This part carries a thumb's upright swing shaft and the worm that turns it. Datum: x = 0 at the swing axis, y = 0 at the frame's flat mounting face, z = 0 at the worm's height.

- Swing axis at y = 17: 4 mm shaft in two flanged bushes, 5.5 mm outside. The thumb's hub fills z = −2.2 to 10.6 between their 0.8 mm flanges.
- Worm along x at y = 6.7, 5.4 mm across. A sleeve with M9 × 0.5 thread holds its motor end, starting at x = −11.1. A 3.5 mm bush holds the end at x = 4.3 to 7.
- Worm wheel: 17 mm across, 4 wide.
- Frame: M2 screws from behind at x = −2.5, z = −2.5 and 4.3; 2 mm dowels at z = 0.9 and 12.
- Two gears need the space above z = 6.6 out to y = 6, except x = −5.8 to 0.4.
- The silicone round the thumb's root needs the lower corner, outside a line from x = 4.5, z = −5.8 to x = 7, z = −3.3.

Load: 49 N on the thumb, up to 84 mm above the hub's middle. 1,000 a year.

Worm and wheel mesh properly only if their axes stay put, so one solid piece holds both. It is a column with two jaws, milled from 6061-T6 bar. A casting would need nearly every face machined anyway.

The jaws are 2.8 mm thick and 14.4 mm apart, which leaves room for hub and bush flanges. The 49 N push tips the thumb with 4.1 N m. Over 17.2 mm between the jaws' middles that is about 240 N on each. The push itself adds 25 N at the upper jaw and takes as much off the lower one, so they bear about 264 and 215 N. Both are reamed in one pass, so the shaft runs free.

The sleeve's thread, the clearance for the worm and the far bush's seat are bored in line from the motor's side. Two pockets in the column let wheel and worm meet. Its upper part is notched on both sides for the gears. What remains there, 6.2 mm wide, takes the upper dowel. Two tapped and two reamed holes in the base fix it to the frame.

CAD program (OpenSCAD, mm):

```openscad
// Thumb bracket. A solid column with two jaws. The sleeve's thread and the far bush's seat are bored in line, from the motor's side.
// The brief's datum lies at x = 20, y = 3, z = 182 here.

$fn = 96;
eps = 0.01;

PIN_D = 2;
PIN_GRIP = 0.02;
PIN_SEAT = PIN_D - PIN_GRIP;
GEAR_M = 0.4;
NOSE_PITCH = 0.5;
END_PLAY = 0.1;
WEB_Y = 3;
SWING_X = 20;
SWING_Y = 20;
WHEEL_Z = 40;
WORM_D = 4.6;
WORM_Z = 182;
WORM_LEAD_ANGLE = asin(GEAR_M / WORM_D);
WHEEL_D = GEAR_M * WHEEL_Z / cos(WORM_LEAD_ANGLE);
WORM_Y = SWING_Y - (WHEEL_D + WORM_D) / 2;
WORM_HALF = 3.5;
WORM_END = 7;
SWING_FACE = -11.9;
MOUNT_D = 9;
WORM_BUSH_D = 3.5;
WORM_BUSH_FLANGE = [4.6, 0.7];
SWING_BUSH_D = 5.5;
SWING_FLANGE_T = 0.8;
JAWS = [179, 193.4];
JAW_T = 2.8;
JAW_R = 5;
COLUMN_Y = 15.3;
BRACKET_SCREWS = [[17.5, 179.5], [17.5, 186.3]];
BRACKET_DOWELS = [[17.5, 182.9], [17.5, 194]];
SCREW_PITCH = 0.4;  // M2

left = SWING_X + SWING_FACE + SWING_FLANGE_T;
right = SWING_X + WORM_END;
floor_z = JAWS[0] - JAW_T;
roof_z = JAWS[1] + JAW_T;

WORM_ARM = WORM_HALF + END_PLAY / 2 + WORM_BUSH_FLANGE[1];
BRACKET_EDGE = [
    [left, WEB_Y],
    [left, COLUMN_Y + 0.2],
    [SWING_X - 2.3, SWING_Y + JAW_R, JAW_R],
    [SWING_X + 3.3, SWING_Y + JAW_R, JAW_R],
    [right, SWING_Y - 2, 3],
    [right, WEB_Y]
];
GEAR_POCKETS = [[12.2, 32, 12.2], [15, SWING_X + WORM_ARM, 10.6]];  // x0, x1, y
POCKET_TOP = 185;
POCKET_R = 2.1;
// notches for the gears of index and middle finger, and a bevel for the silicone round the thumb's root
GEAR_NOTCHES = [[4, 14.2], [20.4, 32]];
NOTCH_Y = 9;
NOTCH_Z = 188.6;
BRACKET_BEVEL = 2.5;
MOUNT_ROOM = 5.6;
WORM_ROOM = 6.2;

function unit(v) = v / norm(v);

// The arc of radius r in corner p, whose sides leave along a and b.
function corner_arc(p, a, b, r) =
    let (
        half = acos(a * b) / 2,
        centre = p + unit(a + b) * r / sin(half),
        v = p + a * r / tan(half) - centre,
        sweep = sign(cross(b, a)) * (180 - 2 * half),
        n = ceil(abs(sweep) * $fn / 360)
    )
    [for (i = [0:n]) let (t = sweep * i / n)
        centre + [v.x * cos(t) - v.y * sin(t), v.x * sin(t) + v.y * cos(t)]];

// A face through corners [u, v] or [u, v, radius].
module outline(corners) {
    n = len(corners);
    points = [for (c = corners) [c[0], c[1]]];
    polygon([for (k = [0:n - 1]) let (p = points[k])
        each len(corners[k]) < 3
            ? [p]
            : corner_arc(p, unit(points[(k + n - 1) % n] - p), unit(points[(k + 1) % n] - p), corners[k][2])]);
}

// A face drawn in (x, z), from y0 to y1.
module along_y(y0, y1) {
    translate([0, y1, 0]) rotate([90, 0, 0]) linear_extrude(y1 - y0) children();
}

module along_z(z0, z1) {
    translate([0, 0, z0]) linear_extrude(z1 - z0) children();
}

// What drill, reamer, tap and countersink take away, from the web's face along y.
module bore(d, depth, thread = 0, pitch = 0, sink = 0) {
    r = d / 2;
    lip = max(sink - d, 0) / 2;
    core = r - pitch / 2;
    rotate([-90, 0, 0]) rotate_extrude() polygon([
        [0, -eps],
        [r + lip, -eps],
        [r + lip, 0],
        if (lip > 0) [r, lip],
        if (thread > 0) [r, thread],
        if (thread > 0) [core, thread],
        [core, depth],
        [0, depth + 0.6 * core]
    ]);
}

// A bore on the worm's axis, from the motor's side.
module worm_bore(d, depth) {
    translate([left - eps, WORM_Y, WORM_Z]) rotate([0, 90, 0]) cylinder(d = d, h = depth + eps);
}

module gear_pocket(x0, x1) {
    outline([
        [x0, JAWS[0], POCKET_R],
        [x1, JAWS[0], POCKET_R],
        [x1, POCKET_TOP, POCKET_R],
        [x0, POCKET_TOP, POCKET_R]
    ]);
}

module gear_notch(x0, x1) {
    outline([[x1, 0], [x1, NOTCH_Y, POCKET_R], [x0, NOTCH_Y, POCKET_R], [x0, 0]]);
}

module bracket() {
    difference() {
        along_z(floor_z, roof_z) outline(BRACKET_EDGE);

        // between the jaws
        translate([0, COLUMN_Y, JAWS[0]]) cube([40, 40 - COLUMN_Y, JAWS[1] - JAWS[0]]);

        for (p = GEAR_POCKETS)
            along_y(p[2], COLUMN_Y + 1) gear_pocket(p[0], p[1]);
        for (span = GEAR_NOTCHES)
            along_z(NOTCH_Z, roof_z + eps) gear_notch(span[0], span[1]);

        along_y(0, 40) polygon([
            [right - BRACKET_BEVEL - 1, floor_z - 1],
            [right + 1, floor_z - 1],
            [right + 1, floor_z + BRACKET_BEVEL + 1]
        ]);

        // the sleeve's thread, the worm's room and the far bush's seat
        worm_bore(MOUNT_D, MOUNT_ROOM - 0.8);
        worm_bore(MOUNT_D - NOSE_PITCH, MOUNT_ROOM);
        worm_bore(WORM_ROOM, SWING_X + WORM_ARM - left);
        worm_bore(WORM_BUSH_D, right - left + 1);

        // the swing's bushes
        translate([SWING_X, SWING_Y, floor_z - eps])
            cylinder(d = SWING_BUSH_D, h = roof_z - floor_z + 2 * eps);

        for (s = BRACKET_SCREWS)
            translate([s[0], WEB_Y, s[1]]) bore(2, 4.6, thread = 3.8, pitch = SCREW_PITCH);
        for (s = BRACKET_DOWELS)
            translate([s[0], WEB_Y, s[1]]) bore(PIN_SEAT, 3, sink = 2.5);
    }
}

bracket();
```
